- Purpose: close ten cable entries of a PP junction box base against water jets until a cable is pushed through by hand, then grip it. Cables are round, 5 to 10 mm.
- Datum: centre of the base's back, z into the box.
- Side entries: eight M20 x 1.5 threads, two a wall, at z = 17 and 15.5 mm either side of the wall's middle. Each ends inside on a pad 25 mm across that stands 0.9 mm proud, its face 38 mm from the datum.
- Rear entries: 16 mm holes at x = 0, y = ±22 in a 2.6 mm floor, widened to 19 mm over the outer 1 mm.
- Corner towers, about 7.7 mm in radius, stand at x, y = ±35.2.
- A rib at the middle of each wall stands 1.9 mm in from it, from the floor up to z = 34. It is 1.7 mm thick at the floor and 1.2 mm at the top.
- Four floor bosses, 6.5 mm across and 7 mm high, stand at x, y = ±14.
- A 3 mm hole in the floor at x = 6, y = 0 is free for feeding material.
- A fitter may cut out any side closure to fit a gland.
- Outdoors, -25 to +60 C. 500,000 sets a year; no time for fitting loose pieces.

With no time to fit loose seals, all ten are one TPE moulding, shot onto the finished base. A 50 Shore A grade that fuses to PP stretches round a cable and seals at its edge. Floor strips 5 mm wide and 1.2 mm thick carry the melt from the single feed hole, which it then plugs.

Each side membrane is 0.9 mm thick and caps its pad, 27 mm across, so that its edge is held in shear as well as on the face. Jackets about 1 mm thick tie neighbours together round the towers. A dished face leads the cable to a skin 4 mm across and 0.35 mm thick. At about 5 MPa that bursts at pi x 4 x 0.35 x 5 = 22 N, a hand's push. A skin that tears out round its edge leaves a hole of its own width. At 5.6 mm that would be 0.6 mm too wide for a 5 mm cable, which would be neither gripped nor sealed; at 4 mm the cable has to stretch the hole by 1 mm, and is held. A 10 mm cable stretches it to 2.5 times its width, which a TPE this soft bears. The groove round the 16.4 mm disc guides the knife when a gland is wanted.

The rear membranes clasp the floor from both sides and leave 13.6 mm free for a cable.

The part in FreeCAD (millimetres):

```python
"""Membranes. All ten in one shot, joined by the strips that feed them."""

from math import radians, sqrt, tan
import FreeCAD as App
import Part
from FreeCAD import Vector

SIDE = 85
CORNER_R = 7.3
CORNER = SIDE / 2 - CORNER_R  # x and y of each corner tower's axis
LEDGE, SEAM, BORDER = 31.7, 0.9, 42  # the base's shoulder, the gap above it, the lid's flat top
DRAFT = 0.5
FLOOR, FLOOR_R = 2.6, 0.5
RIB_T, RIB_REACH, RIB_TOP = 1.2, 2.2, 34  # one at the middle of each wall
ENTRY_PITCH = 31
ENTRY_Z = 17
ENTRY_DEPTH = 4.5
DISC_D, DISC_DEPTH, DISC_RIM = 16.4, 3.3, 0.5  # the membrane's dished face; for a gland it is cut out along the groove round it
PIERCE_D, PIERCE_T = 4, 0.35  # the skin at its centre, narrower than the thinnest cable, bursts at about 22 N, thickness
PAD_D, MEMBRANE_D, MEMBRANE_T = 25, 27, 0.9  # each membrane caps its pad, so that its edge is held in shear
JACKET_R, JACKET_TOP = 8.7, 23  # and is tied to its neighbour round the tower
REAR_AT, REAR_D, REAR_LIP, REAR_LIP_T, REAR_LINING = 22, 16, 1.5, 1, 1.2  # two membranes that clasp the floor
STRIP_W, STRIP_T = 5, 1.2  # floor strips that feed the membranes
FEED_AT, FEED_D = 6, 3  # the second shot enters through the floor and plugs this hole
SEAL_HALF, SEAL_CORNER_R, SEAL_BEND_R = 39.4, 7.2, 3
RIM_TIP = 0.7
GASKET_T = 4.2
SQUEEZE = 1.2
LID_Z = LEDGE + SEAM
LID_H = BORDER - LID_Z
LID_WALL = 2
CEILING = LID_H - LID_WALL
GASKET_Z = LID_Z + CEILING - GASKET_T
RIM_TOP = GASKET_Z + SQUEEZE
QUARTERS = [App.Placement(Vector(0, 0, 0), App.Rotation(Vector(0, 0, 1), 90 * k)) for k in range(4)]
WALLS = [
    quarter * App.Placement(Vector(0, -SIDE / 2, ENTRY_Z), App.Rotation(Vector(1, 0, 0), 90))
    for quarter in QUARTERS
]  # +z points out
ENTRIES = [
    wall * App.Placement(Vector(side * ENTRY_PITCH / 2, 0, 0), App.Rotation())
    for wall in WALLS
    for side in (-1, 1)
]
PAD_FACE = App.Placement(Vector(0, 0, -ENTRY_DEPTH), App.Rotation(Vector(1, 0, 0), DRAFT))  # seen from an entry's mouth
PADS = [entry * PAD_FACE for entry in ENTRIES]
REAR_ENTRIES = [
    App.Placement(Vector(0, y, 0), App.Rotation(Vector(0, 0, 1), 90)) for y in (REAR_AT, -REAR_AT)
]


def lean(height, angle=DRAFT):
    return height * tan(radians(angle))


def at(places, body):
    """A copy of the body at each place."""
    copies = []
    for place in places:
        copy = body.copy()
        copy.Placement = place * copy.Placement
        copies.append(copy)
    return copies


def seal_outline(out, z):
    """All that lies within the line of the lid's seal, which runs inboard of the corner towers, grown by out."""
    half, r, bend = SEAL_HALF + out, SEAL_CORNER_R - out, SEAL_BEND_R + out
    notch = CORNER - r
    near, far = notch - bend, half - bend  # the centre of each bend
    mid = bend * sqrt(0.5)
    hollow_mid = CORNER - r * sqrt(0.5)
    points = [
        (half, -near),
        (half, near),
        (far + mid, near + mid),
        (far, notch),
        (CORNER, notch),
        (hollow_mid, hollow_mid),
        (notch, CORNER),
        (notch, far),
        (near + mid, far + mid),
        (near, half),
    ]
    edges = []
    for quarter in QUARTERS:
        p = [quarter.multVec(Vector(x, y, z)) for x, y in points]
        for i in (0, 3, 6):
            edges.append(Part.LineSegment(p[i], p[i + 1]).toShape())
            edges.append(Part.Arc(p[i + 1], p[i + 2], p[i + 3]).toShape())
    return Part.Wire(edges)


def arch(d, depth):
    """Round over an entry, and running down into the floor so that the core draws."""
    drop = ENTRY_Z - FLOOR / 2
    foot = d / 2 + lean(drop, 1)
    left, right = Vector(-d / 2, 0, 0), Vector(d / 2, 0, 0)
    foot_right, foot_left = Vector(foot, -drop, 0), Vector(-foot, -drop, 0)
    outline = Part.Wire([
        Part.Arc(left, Vector(0, d / 2, 0), right).toShape(),
        Part.LineSegment(right, foot_right).toShape(),
        Part.LineSegment(foot_right, foot_left).toShape(),
        Part.LineSegment(foot_left, left).toShape(),
    ])
    return Part.Face(outline).extrude(Vector(0, 0, depth))


def rectangle(x, length, width, z):
    """A rectangle centred on (x, 0, z)."""
    a, b = length / 2, width / 2
    return Part.makePolygon([
        Vector(x - a, -b, z),
        Vector(x + a, -b, z),
        Vector(x + a, b, z),
        Vector(x - a, b, z),
        Vector(x - a, -b, z),
    ])


def room():
    """The hollow of the base, round its entry pads and wall ribs, with the second shot's feed hole."""
    top = -RIM_TIP / 2
    hollow = Part.makeLoft(
        [seal_outline(top - lean(RIM_TOP - FLOOR), FLOOR), seal_outline(top, RIM_TOP)], True, True
    )
    hollow = hollow.makeFillet(FLOOR_R, [e for e in hollow.Edges if e.BoundBox.ZMax < FLOOR + 0.1])
    rib_at = SEAL_HALF - RIM_TIP / 2
    draw = 2 * lean(RIB_TOP - FLOOR)
    rib = Part.makeLoft(
        [
            rectangle(rib_at, 2 * RIB_REACH, RIB_T + draw, FLOOR),
            rectangle(rib_at, 2 * RIB_REACH - draw, RIB_T, RIB_TOP),
        ],
        True,
        True,
    )
    feed = Part.makeCylinder(FEED_D / 2, FLOOR, Vector(FEED_AT, 0, 0))
    return (
        hollow.cut(at(PADS, arch(PAD_D, ENTRY_DEPTH / 2)))
        .cut(at(QUARTERS, rib))
        .fuse(feed)
    )


def side_funnel():
    """The hollow that leads a cable to the skin at a side membrane's centre."""
    skin = PIERCE_T - MEMBRANE_T - ENTRY_DEPTH
    return Part.makeCone(PIERCE_D / 2, DISC_D / 2 - DISC_RIM, -DISC_DEPTH - skin, Vector(0, 0, skin))


def rear_funnel():
    """The hollow that leads a cable from z = 0 to the skin at a rear membrane's centre."""
    r = REAR_D / 2 - REAR_LINING
    lining = Part.makeCone(r + lean(FLOOR, 3), r, FLOOR)
    return lining.fuse(Part.makeCone(r, PIERCE_D / 2, STRIP_T - PIERCE_T, Vector(0, 0, FLOOR)))


def rear_hole():
    return Part.makeCylinder(REAR_D / 2, FLOOR).fuse(
        Part.makeCylinder(REAR_D / 2 + REAR_LIP, REAR_LIP_T)
    )


strip_top = FLOOR + STRIP_T
strip = Part.makeBox(SIDE, STRIP_W, strip_top, Vector(-SIDE / 2, -STRIP_W / 2, 0))
cross_strip = Part.makeBox(STRIP_W, SIDE, strip_top, Vector(-STRIP_W / 2, -SIDE / 2, 0))
wall_strip = Part.makeBox(
    2 * STRIP_W,
    ENTRY_PITCH + STRIP_W,
    strip_top,
    Vector(SIDE / 2 - ENTRY_DEPTH - STRIP_W, -(ENTRY_PITCH + STRIP_W) / 2, 0),
)
membranes = strip.fuse(cross_strip).multiFuse(at(QUARTERS, wall_strip)).removeSplitter()
membranes = membranes.multiFuse(
    at(REAR_ENTRIES, Part.makeCylinder(REAR_D / 2 + 2 * REAR_LIP, strip_top))
)
inset = App.Placement(Vector(0, 0, -MEMBRANE_T), App.Rotation())
membranes = membranes.multiFuse(at([pad * inset for pad in PADS], arch(MEMBRANE_D, ENTRY_DEPTH)))
jacket = Part.makeCone(JACKET_R + lean(JACKET_TOP), JACKET_R, JACKET_TOP, Vector(CORNER, CORNER, 0))
membranes = membranes.multiFuse(at(QUARTERS, jacket)).removeSplitter()
membranes = membranes.common(room())

# The dished discs that stand in the entries
disc = Part.makeCylinder(
    DISC_D / 2,
    ENTRY_DEPTH + MEMBRANE_T / 2 - DISC_DEPTH,
    Vector(0, 0, -ENTRY_DEPTH - MEMBRANE_T / 2),
)
membranes = membranes.multiFuse(at(ENTRIES, disc)).cut(at(ENTRIES, side_funnel()))
membranes = membranes.multiFuse(at(REAR_ENTRIES, rear_hole())).cut(at(REAR_ENTRIES, rear_funnel()))

result = membranes.removeSplitter()
Part.show(result)
```
